One of two vertical rods that carry a small dispensing nozzle, about 0.1 kg in all. The user slides the nozzle up and down and clamps this rod with a thumb screw.
- It joins a carrier plate below, top face at z = 0, to a link plate above, underside at z = 111 mm. Both have 2.9 mm holes on the rod's axis and come off for service.
- It slides 55 mm through a guide 33 mm long with a 4.05 mm hole.
- The steel tip of an M3 thumb screw bears straight on its side, at a different place each time.
- A thin sleeve with a 4.05 mm bore is bonded round its upper 13 mm.
- Splashes of buffer and alcohol; hand forces only; 1,000 a year.

The guide's hole sets the diameter at 4 mm, and the two plates set the length at 111 mm. What is left to decide is the surface.

The thumb screw presses a steel tip on the rod at every setting. In soft steel each clamping would raise a burr, and the guide leaves only 0.05 mm of play, so the rod would soon stick. I therefore take stainless 420, which can be hardened and still bears buffer and alcohol, and grind it after hardening.

Each end has an M2.5 thread, 5.5 mm deep, for a screw through the plate's 2.9 mm hole. The threads are cut before the rod is hardened. The end edges are broken by 0.2 mm, so the rod enters the guide and the sleeve without scraping them. The side stays plain over its whole length, since the clamp may land anywhere on the travel.

The model, in build123d:

```python
"""Guide rod."""

from build123d import *

PITCH = {2.5: 0.45, 3: 0.5, 4: 0.7, 5: 0.8, 6: 1, 8: 1.25, 4.83: 0.79}  # 4.83 is 10-32 UNF
ROD_D = 4
ROD_TOP_Z = 470
ROD_TAP = (2.5, 5.5)
CARRIER_Z = 357
CARRIER_T = 2


def outline(corners):
    """A face through corners (x, y) or (x, y, radius)."""
    with BuildSketch() as face:
        Polygon(*[c[:2] for c in corners], align=None)
        for x, y, radius in (c for c in corners if len(c) > 2 and c[2]):
            fillet(face.vertices().sort_by_distance((x, y, 0))[0], radius)
    flat = face.face()
    return flat if flat.normal_at().Z > 0 else -flat


def rod(start, along, d, length):
    return Solid.make_cylinder(d / 2, length, Plane(start, z_dir=along))


def core_size(d):
    return round((d - PITCH[d]) * 20) / 20


def drilled_depth(d, depth):
    return depth + 2 * PITCH[d]


def tapped(start, along, d, depth):
    """A blind tapped hole: the thread, and the drilled hole beyond it."""
    return rod(start, along, d, depth).fuse(rod(start, along, core_size(d), drilled_depth(d, depth)))


def revolved(profile, base=0):
    """The solid that a profile of (diameter, z) or (diameter, z, radius) sweeps about Z; base becomes z = 0."""
    section = Plane.XZ * outline([(d / 2, z - base, *radius) for d, z, *radius in profile])
    with BuildPart() as part:
        revolve(section, Axis.Z)
    return part.part


def sleeve(inner, outer, length, edge=0.2):
    """A ring or pin with its edges broken."""
    end = [(inner, edge), (inner + 2 * edge, 0)] if inner else [(0, 0)]
    end += [(outer - 2 * edge, 0), (outer, edge)]
    return revolved(end + [(d, length - z) for d, z in reversed(end)])


length = ROD_TOP_Z - CARRIER_Z - CARRIER_T
with BuildPart() as guide:
    add(sleeve(0, ROD_D, length))
    add([tapped((0, 0, 0), (0, 0, 1), *ROD_TAP), tapped((0, 0, length), (0, 0, -1), *ROD_TAP)], mode=Mode.SUBTRACT)

result = guide.part
```
